- Holds motor and greased gears of a worm gear robot servo, indoors. 5,000 a year.
- Datum (mm): output axis; z 0 at the floor's underside, lid joint z 18.
- Output bush: 8 × 4, flange 10 × 1 seated at z 1; 560 N.
- Spindle bushes, 3 long, tops z 2.1: 3.5 wide at (-20.18, 6.36), 4.5 at (-11.61, ±5.63); 500 N. Gears reach y -13.9.
- Motor face x -31, axis y -2.5, z 7.9: pilot 6.4; M3 screws at y/z -9.9/12.2 and 4.9/3.7, heads 5.7, driven straight from the free end, x 15. Thrust 65 N.
- Motor shaft's tip bush: 3.5 × 2 at x -17.3.
- Lid: pegs 2.47 × 4 at (0, ±13.7); M2 screws, 4 deep, at (12.7, ±13.5), (-21, -13.5), (-28.5, 13.5); a 22.9 wide apron closes the free end.
- Board posts: M3 studs at x 9/-24, y ±9, seated at z -2.

Many seats must line up in one small tub, so I die cast it in A380 and machine only the seats, the rim, the motor's face and the holes. The floor is 1.5 mm thick, and so are the walls at the rim. They thicken downward, with 2° of draft inside and 1° outside.

The free end stays open between two corner posts, so a straight driver reaches both motor screws. The lower screw's head comes down to z 0.8, below the floor's surface, so a well makes room for it, with a pad underneath to keep the metal thick.

An upright cast on the floor carries the tip bush. Its seat is reamed in line with the 6.4 mm pilot hole, which keeps the motor's shaft straight.

Spindle bushes sit in blind reamed holes, in pads that stand up from the floor, with bosses below for depth. The peg holes are reamed to 2.5 mm in the same set-up as these seats, so the lid's bushes line up with the floor's. Bosses 2 mm high give the post threads 3.5 mm of metal.

CAD program (build123d, mm):

```python
"""Gear case."""

from math import atan, copysign, cos, degrees, pi, radians, sin, sqrt, tan
from typing import NamedTuple
from build123d import *

CASE_L, CASE_W, CASE_H, CASE_R = 46, 32, 18, 2.5
FREE_END = 15
MOTOR_END = FREE_END - CASE_L
CASE_X = FREE_END - CASE_L / 2
EDGE_R = 0.6
WALL, FLOOR = 1.5, 1.5
OUTER_DRAFT, INNER_DRAFT, BOSS_DRAFT = 1, 2, 3
ROOM_R = 1.3
STOCK = 0.3  # left by the die on faces that are machined
LEAD_IN, BREAK = 0.3, 0.2  # chamfers of seats and of plain edges
MOUNTS = [(x, y) for x in (9, -24) for y in (-9, 9)]  # M3 on 33 x 18, for the studs of the board's posts
MOUNT_THREAD = 3
MOUNT_MOUTH = 3.7
MOUNT_BOSS_D = 7.6
FLOOR_BOSS_H, FLOOR_RING_D, FLOOR_PIN_BOSS_D = 2, 14, 6
BOSS_R, FLOOR_RING_R = 0.3, 1.3
LID_DRAFT = 2
LID_SCREW_Y = 13.5
LID_SCREWS = [(12.7, -LID_SCREW_Y), (12.7, LID_SCREW_Y), (-21, -LID_SCREW_Y), (-28.5, LID_SCREW_Y)]
LID_THREAD = 2
LID_PITCH = 0.4
LID_TAP_DEPTH, LID_DRILL_DEPTH = 5, 6.5
SCREW_POST_R = 1.8
OPENING = LID_SCREW_Y - SCREW_POST_R  # half width of the open end, which the lid's apron closes
PEG_Y = 13.7
PEGS = [(0, -PEG_Y), (0, PEG_Y)]
PEG_HOLE_D = 2.5
PEG_HOLE_L = 4.5
PEG_POST_W = 4.4
FLOOR_END = 13.4
MOTOR_Y, MOTOR_Z = -2.5, 7.9
PILOT_D = 6.4
MOTOR_HOLES, MOTOR_HOLE_ANGLE = 17, 60  # from upright, so that a 3 mm driver passes posts and pads
MOTOR_HOLE_D = 3.4
MOTOR_SCREWS = [(MOTOR_Y - side * MOTOR_HOLES / 2 * sin(radians(MOTOR_HOLE_ANGLE)),
                 MOTOR_Z + side * MOTOR_HOLES / 2 * cos(radians(MOTOR_HOLE_ANGLE))) for side in (1, -1)]
MOTOR_PAD_W = 20
SEAT_W = 6  # upright seat under each motor screw's head
MOTOR_SEATS = [MOTOR_END + WALL + (CASE_H - z + SEAT_W / 2) * tan(radians(INNER_DRAFT)) for _, z in MOTOR_SCREWS]
WELL_L, WELL_W, WELL_FLOOR, WELL_PAD = 7.4, 5, 0.6, 1  # well in the floor for the lower screw's head


class Gear(NamedTuple):
    """An involute gear; the shift is in modules."""
    teeth: int
    module: float
    shift: float
    width: float
    helix: float = 0

    @property
    def pitch_r(self):
        return self.teeth * self.module / cos(radians(self.helix)) / 2

    @property
    def tip_r(self):
        return self.pitch_r + self.module * (1 + self.shift)

    @property
    def root_r(self):
        return self.tip_r - 2.25 * self.module


SHIFT = 0.4
WORM_MODULE = 0.3
WORM_PITCH_D = 5.7
WORM_LEAD = 0.942
LEAD_ANGLE = degrees(atan(WORM_LEAD / pi / WORM_PITCH_D))  # 3 degrees: it locks from a friction of 0.05, so also while it turns
WORM_WHEEL = Gear(40, WORM_MODULE, 0, 2.6, LEAD_ANGLE)  # a crossed helical gear, which wants hard steel on both sides
FIRST_PINION = Gear(11, 0.4, SHIFT, 3.8)
SECOND_WHEEL = Gear(32, 0.4, -SHIFT, 3)
SECOND_PINION = Gear(13, 0.5, SHIFT, 4.5)
THIRD_WHEEL = Gear(32, 0.5, -SHIFT, 4)
OUTPUT_PINION = Gear(12, 0.6, SHIFT, 7)
OUTPUT_GEAR = Gear(31, 0.6, -SHIFT, 7)
AXIS_Y = (SECOND_PINION.pitch_r + THIRD_WHEEL.pitch_r) / 2
AXIS_X = -sqrt((OUTPUT_PINION.pitch_r + OUTPUT_GEAR.pitch_r) ** 2 - AXIS_Y ** 2)
WHEEL_Y = MOTOR_Y + WORM_PITCH_D / 2 + WORM_WHEEL.pitch_r
WHEEL_X = AXIS_X - sqrt((FIRST_PINION.pitch_r + SECOND_WHEEL.pitch_r) ** 2 - (WHEEL_Y - AXIS_Y) ** 2)
FIRST, SECOND, THIRD = AXES = [(WHEEL_X, WHEEL_Y), (AXIS_X, AXIS_Y), (AXIS_X, -AXIS_Y)]
SMALL_SEAT_D = 3.5
LARGE_SEAT_D = 4.5
LINER_L = 3
SEAT_DS = [SMALL_SEAT_D, LARGE_SEAT_D, LARGE_SEAT_D]
SEAT_DEPTH, REAMER_STOCK, REAMER_RUNOUT = LINER_L - 0.15, 0.2, 0.5  # the bush's chamfer enters the run-out
PAD_WALL, PAD_TOP = 0.95, 2.1
LAND = 0.2
OUTPUT_Z = PAD_TOP + LAND
STEADY_X, STEADY_T, STEADY_W, STEADY_TOP, STEADY_DRAFT = -17.3, 1.7, 5.1, 10.6, 1.5
TIP_BUSH_D = 3.5
TIP_BUSH_L = 2
BUSH_D = 8
BUSH_FLANGE_D = 10
BUSH_L = 4
BUSH_FLANGE_T = 1
BUSH_RECESS = 0.6
SHIM_T = 0.2
SHAFT_PLAY = 0.1
BUSH_SEAT_Z = OUTPUT_Z - SHAFT_PLAY - SHIM_T - BUSH_FLANGE_T
UP = (Align.CENTER, Align.CENTER, Align.MIN)
DOWN = (Align.CENTER, Align.CENTER, Align.MAX)


def slope(height, angle):
    return height * tan(radians(angle))


def turned(*outline):
    """A solid of revolution about Z, from the (radius, z) corners of its section."""
    with BuildPart() as body:
        with BuildSketch(Plane.XZ):
            Polygon(*outline, align=None)
        revolve(axis=Axis.Z)
    return body.part


def boss(diameter, height, edge=BOSS_R):
    """A cast boss on z = 0, with draft, a rounded top edge and a blend at its root."""
    r = diameter / 2
    foot = r + slope(height, BOSS_DRAFT)
    with BuildPart() as body:
        with BuildSketch(Plane.XZ) as section:
            Polygon((0, -0.5), (foot + 0.4, -0.5), (foot + 0.4, 0), (foot, 0), (r, height), (0, height), align=None)
            fillet([v for v in section.vertices() if abs(v.X - foot) < 0.01], BOSS_R)
            fillet(section.vertices().group_by(Axis.Y)[-1].sort_by(Axis.X)[-1], edge)
        revolve(axis=Axis.Z)
    return body.part


def pad(seat_d, height):
    """A drafted pad for a spindle's bush, on z = 0."""
    r = seat_d / 2 + PAD_WALL
    return Solid.make_cone(r + slope(height, LID_DRAFT), r, height)


def mouth(diameter):
    """A 90 degree countersink down from z = 0."""
    return turned((0, 0), (diameter / 2, 0), (0.5, 0.5 - diameter / 2), (0, 0.5 - diameter / 2))


def reamed_hole(diameter, depth):
    """A reamed blind hole down from z = 0, with its lead-in and the drill's run-out."""
    r, drill = diameter / 2, (diameter - REAMER_STOCK) / 2
    return turned((0, 0), (r + BREAK, 0), (r, -BREAK), (r, -depth), (drill, -depth),
                  (drill, -depth - REAMER_RUNOUT), (0, -depth - REAMER_RUNOUT))


def steady():
    """The upright that carries the tip of the motor's shaft, with a blend at its root."""
    with BuildPart() as upright:
        with BuildSketch(Plane.XY.offset(STEADY_TOP)):
            RectangleRounded(STEADY_T, STEADY_W, 0.7)
        extrude(amount=FLOOR - STEADY_TOP, taper=-STEADY_DRAFT)
        with Locations((0, 0, FLOOR)):
            Box(STEADY_T + 2, STEADY_W + 2, 0.5, align=DOWN)
        fillet([e for e in upright.edges() if abs(e.center().Z - FLOOR) < 0.01 and abs(e.center().X) < STEADY_T / 2 + 0.5
                and abs(e.center().Y) < STEADY_W / 2 + 0.5], EDGE_R)
    return upright.part


def case_room(bottom):
    """The core of the case from the rim down: inside the walls, round the posts of screws and pegs, out of the open end."""
    inner_x, inner_y, beyond = MOTOR_END + WALL, CASE_W / 2 - WALL, FREE_END + 3
    (end_x, _), _, (side_x, _), (corner_x, _) = LID_SCREWS
    with BuildPart() as room:
        with BuildSketch(Plane.XY.offset(CASE_H)) as plan:
            with Locations(((inner_x + beyond) / 2, 0)):
                Rectangle(beyond - inner_x, 2 * inner_y)
            post_y = OPENING + 5
            with Locations((end_x - SCREW_POST_R + 5, post_y), (end_x - SCREW_POST_R + 5, -post_y),
                           (corner_x + SCREW_POST_R - 5, post_y)):
                RectangleRounded(10, 10, SCREW_POST_R - 0.4, mode=Mode.SUBTRACT)
            with Locations((side_x, -post_y)):
                RectangleRounded(2 * SCREW_POST_R, 10, SCREW_POST_R - 0.4, mode=Mode.SUBTRACT)
            with Locations(*[(x, copysign(post_y, y)) for x, y in PEGS]):
                RectangleRounded(PEG_POST_W, 10, SCREW_POST_R - 0.4, mode=Mode.SUBTRACT)
            fillet([v for v in plan.vertices() if abs(v.Y) > inner_y - 0.01 or v.X < inner_x + 0.01], ROOM_R)
        extrude(amount=bottom - CASE_H, taper=INNER_DRAFT)
    return room.part


def case_core(top):
    """All that the core forms in the case: the room, the well for a screw's head, and the notch for the apron."""
    well_y = MOTOR_SCREWS[1][0]
    with BuildPart() as core:
        add(case_room(FLOOR))
        fillet(core.edges().group_by(Axis.Z)[0], EDGE_R)
        if top > CASE_H:
            extrude(core.faces().sort_by(Axis.Z)[-1], amount=top - CASE_H, taper=-INNER_DRAFT)
        with BuildPart(mode=Mode.PRIVATE) as deeper:
            with BuildSketch(Plane.XY.offset(WELL_FLOOR)):
                with Locations((MOTOR_END, well_y)):
                    RectangleRounded(2 * WELL_L, WELL_W, 2)
            with BuildSketch(Plane.XY):
                with Locations((FLOOR_END + 5, 0)):
                    Rectangle(10, CASE_W)
            extrude(amount=3, taper=-BOSS_DRAFT)
            add(case_room(0), mode=Mode.INTERSECT)
        add(deeper.part)
        for (y, z), seat in zip(MOTOR_SCREWS, MOTOR_SEATS):
            with Locations((seat - 0.5, y, z)):
                Box(1, SEAT_W, SEAT_W, mode=Mode.SUBTRACT)
    return core.part


def case_casting(stock=STOCK):
    """The case as it leaves the die, with stock on its rim, its pads and its motor face."""
    top, lean = CASE_H + stock, slope(CASE_H, OUTER_DRAFT)
    with BuildPart() as casting:
        with BuildSketch():
            with Locations((CASE_X, 0)):
                RectangleRounded(CASE_L - 2 * lean, CASE_W - 2 * lean, CASE_R - lean)
        extrude(amount=top, taper=-OUTER_DRAFT)
        fillet(casting.edges().group_by(Axis.Z)[0], EDGE_R)
        with BuildSketch(Plane.XY.offset(EDGE_R + BREAK)):  # pad for the motor, which is milled square
            with Locations((MOTOR_END + 0.4, MOTOR_Y)):
                Rectangle(2 * (0.4 + BREAK), MOTOR_PAD_W)
        extrude(amount=top - EDGE_R - BREAK, taper=-OUTER_DRAFT)
        with Locations(Plane.XY.rotated((180, 0, 0))):
            add(boss(FLOOR_RING_D, FLOOR_BOSS_H, FLOOR_RING_R))
        for diameter, places in ((MOUNT_BOSS_D, MOUNTS), (FLOOR_PIN_BOSS_D, AXES)):
            with Locations(*[Location((x, y, 0), (180, 0, 0)) for x, y in places]):
                add(boss(diameter, FLOOR_BOSS_H))
        with BuildSketch():  # pad under the well
            with Locations((MOTOR_END + 1 + WELL_L / 2 + 0.7, MOTOR_SCREWS[1][0])):
                RectangleRounded(WELL_L + 1.4, WELL_W + 2, 1.5)
        extrude(amount=-WELL_PAD, taper=10)
        with Locations(*[Location((x, y, -FLOOR_BOSS_H), (180, 0, 0)) for x, y in MOUNTS]):
            add(mouth(MOUNT_MOUTH), mode=Mode.SUBTRACT)
        add(case_core(top), mode=Mode.SUBTRACT)
        for (x, y), seat_d in zip(AXES, SEAT_DS):
            with Locations((x, y, FLOOR)):
                add(pad(seat_d, PAD_TOP + stock - FLOOR))
        with Locations((STEADY_X, MOTOR_Y)):
            add(steady())
        add(bush_core(), mode=Mode.SUBTRACT)
    return casting.part


def bush_core():
    """The tapered pin that cores the bush's seat."""
    r = BUSH_D / 2 - STOCK
    return turned((0, FLOOR), (r, FLOOR), (r - slope(FLOOR + FLOOR_BOSS_H, BOSS_DRAFT), -FLOOR_BOSS_H), (0, -FLOOR_BOSS_H))


with BuildPart() as case:
    add(case_casting(0))
    split(bisect_by=Plane.YZ.offset(MOTOR_END))
    with Locations((0, 0, BUSH_SEAT_Z)):
        Cylinder((BUSH_FLANGE_D + BUSH_RECESS) / 2, FLOOR, align=UP, mode=Mode.SUBTRACT)
        Cylinder(BUSH_D / 2, BUSH_L, align=DOWN, mode=Mode.SUBTRACT)
        add(mouth(BUSH_D + 2 * LEAD_IN), mode=Mode.SUBTRACT)
    for (x, y), seat_d in zip(AXES, SEAT_DS):
        with Locations((x, y, PAD_TOP)):
            add(reamed_hole(seat_d, SEAT_DEPTH), mode=Mode.SUBTRACT)
    with Locations(*[(x, y, CASE_H) for x, y in PEGS]):
        add(reamed_hole(PEG_HOLE_D, PEG_HOLE_L), mode=Mode.SUBTRACT)
    with Locations(*[(x, y, FLOOR) for x, y in MOUNTS]):
        Cylinder(MOUNT_THREAD / 2, FLOOR + FLOOR_BOSS_H, align=DOWN, mode=Mode.SUBTRACT)
    with Locations(*[(x, y, CASE_H) for x, y in LID_SCREWS]):
        core_r = (LID_THREAD - LID_PITCH) / 2
        add(turned((0, 0), (LID_THREAD / 2, 0), (LID_THREAD / 2, -LID_TAP_DEPTH), (core_r, -LID_TAP_DEPTH),
                   (core_r, -LID_DRILL_DEPTH), (0, -LID_DRILL_DEPTH - slope(core_r, 20))), mode=Mode.SUBTRACT)
    with BuildSketch(Plane.YZ.offset(MOTOR_END)):
        with Locations((MOTOR_Y, MOTOR_Z)):
            Circle(PILOT_D / 2)
        with Locations(*MOTOR_SCREWS):
            Circle(MOTOR_HOLE_D / 2)
    extrude(amount=WALL + 1, mode=Mode.SUBTRACT)
    with Locations(Location((MOTOR_END, MOTOR_Y, MOTOR_Z), (0, -90, 0))):
        add(mouth(PILOT_D + 2 * LEAD_IN), mode=Mode.SUBTRACT)
    with Locations(Location((STEADY_X, MOTOR_Y, MOTOR_Z), (0, -90, 0))):
        Cylinder(TIP_BUSH_D / 2, TIP_BUSH_L + 1, mode=Mode.SUBTRACT)
        with Locations((0, 0, TIP_BUSH_L / 2)):
            add(mouth(TIP_BUSH_D + 2 * BREAK), mode=Mode.SUBTRACT)

result = case.part
```
